- The core guides the magnetic field through the twelve tooth coils of a servo motor and passes their torque, 8 Nm at peak, to the casing.
- Inside it turns a rotor 44.8 mm in diameter with eight poles, 45 mm long, at 3,000 rpm. The air gap is to be 0.6 mm. Warm magnets of 1.2 T, 3 mm thick, drive the field across 1 mm to the core: 1.2 × 3 / (3 + 1) = 0.9 T.
- Outside is an aluminium casing with an 84 mm bore, heated for assembly; the fit needs 0.1 mm of interference.
- A 3 mm pin through the casing reaches in to a radius of 40 mm and locks the core.
- Each coil has 94 turns of 0.5 mm wire, wound in place by a needle. Every slot holds one side of two coils, plus 0.25 mm insulating paper.
- Closed motor without a fan, in surroundings up to 40 °C.
- 4,000 a year.

Eight poles at 3,000 rpm reverse the field 400 times a second, and solid steel would heat up. The core is therefore a 45 mm stack of 0.35 mm M270-35A sheets, stamped and interlocked in one die.

Each tooth gathers the field of a 12 mm pitch into 6.5 mm: 0.9 × 12 / 6.5 = 1.7 T, close to where this steel saturates. Its sides are parallel, so no part of it is narrower. The ring behind the slots is 4.5 mm wide at its narrowest.

Each slot has about 120 mm² for 188 wires, which are 37 mm² of copper. The rest takes paper, gaps between wires and the needle's path. The slots open 2.4 mm toward the bore to let the needle in, and the tooth tips widen to hold the coils.

The groove for the pin lies behind a tooth. Behind a slot it would cut the ring to 2.6 mm. The outside is ground to 84.1 mm, as stacked sheets are too uneven for the shrink fit.

CAD program (build123d, mm):

```python
"""Stator core."""

from math import cos, degrees, pi, tan
from build123d import *

SHRINK = 0.1
HALF = 48
JOINT_D = 84
STACK = 45
STATOR_BORE = 46
SLOTS = 12
TOOTH = 6.5
SLOT_FLOOR = 37.2
STATOR_PIN = (3, 8)  # it locks the stator against turning


def outline(*corners):
    """A face from corners (x, y) or (x, y, radius)."""
    with BuildSketch() as shape:
        Polygon(*[c[:2] for c in corners], align=None)
        for x, y, r in (c for c in corners if len(c) == 3):
            fillet(shape.vertices().sort_by_distance((x, y, 0))[0], r)
    return shape.sketch if shape.face().normal_at().Z > 0 else Sketch([-shape.face()])


def both_sides(half):
    """Corners on one side of X, and their mirror image."""
    return [*half, *[(x, -y, *r) for x, y, *r in reversed(half)]]


HALF_PITCH = pi / SLOTS
TIP_R, SHOE = STATOR_BORE / 2 + 1.8, (STATOR_BORE / 2 + 0.9, 1.2)  # a tooth's shoe runs from TIP_R to the slot's opening


def slot_side(along, inset=0):
    """Half the slot's width so far out along its middle."""
    return along * tan(HALF_PITCH) - (TOOTH / 2 + inset) / cos(HALF_PITCH)


stock = 0

with BuildPart() as core:
    with BuildSketch():
        Circle((JOINT_D + SHRINK) / 2 + stock)
        Circle(STATOR_BORE / 2, mode=Mode.SUBTRACT)
        side = [(STATOR_BORE / 2 - 1, SHOE[1]), SHOE, (TIP_R, slot_side(TIP_R)), (SLOT_FLOOR, slot_side(SLOT_FLOOR), 1)]
        with PolarLocations(0, SLOTS):
            add(outline(*both_sides(side)), mode=Mode.SUBTRACT)
        with PolarLocations(HALF - STATOR_PIN[1] - 0.2, 1, degrees(HALF_PITCH)):  # groove for the pin, behind a tooth
            Rectangle(5, STATOR_PIN[0] + 0.1, align=(Align.MIN, Align.CENTER), mode=Mode.SUBTRACT)
    extrude(amount=STACK)

result = core.part
```
